Each tuning peg of an erhu ends in a six-sided wooden grip. Its end grain needs a pale, smooth cover that is pleasant to push with the palm.

- The grip's end is flat, 20 mm across flats, with a central hole 3.1 mm wide and 3 mm deep.
- The cover must stay within the flats, so that fingers don't catch on it while turning.
- The palm pushes the peg home through it with about 30 N.
- Two pegs to an instrument, 3,000 instruments: 6,000 a year.

The push goes straight into the grip's end face, so strength isn't the issue; a smooth face and an easy make are. I turn the piece from ivory-coloured ABS rod. Dome and stem come off in one chucking, so they are concentric, and no mould is needed.

The head is 19 mm across, which keeps its edge 0.5 mm inside the grip's flats. It is 3 mm high: a straight edge of 1.5 mm, then a shallow dome with no corner in the middle for the palm to feel.

The stem is 3 mm thick and 2.5 mm long. In its hole that leaves 0.1 mm of play and 0.5 mm of depth for glue, so the head always seats flat on the wood.

The part in FreeCAD (millimetres):

```python
"""Button."""

import FreeCAD as App
import Part
from FreeCAD import Vector

BUTTON_D, BUTTON_HEIGHT = 19, 3  # on the end of the grip
STEM_D = 3
STEM_LENGTH = 2.5
d = BUTTON_D
height = BUTTON_HEIGHT

# The domed top is level at the axis and drops to half the height at the rim
dome_r = ((d / 2) ** 2 + (height / 2) ** 2) / height
dome = Part.makeSphere(dome_r, Vector(0, 0, height - dome_r))
button = Part.makeCylinder(d / 2, 2 * height).common(dome)

stem = Part.makeCylinder(STEM_D / 2, STEM_LENGTH, Vector(0, 0, -STEM_LENGTH))

result = button.fuse(stem).removeSplitter()
Part.show(result)
```
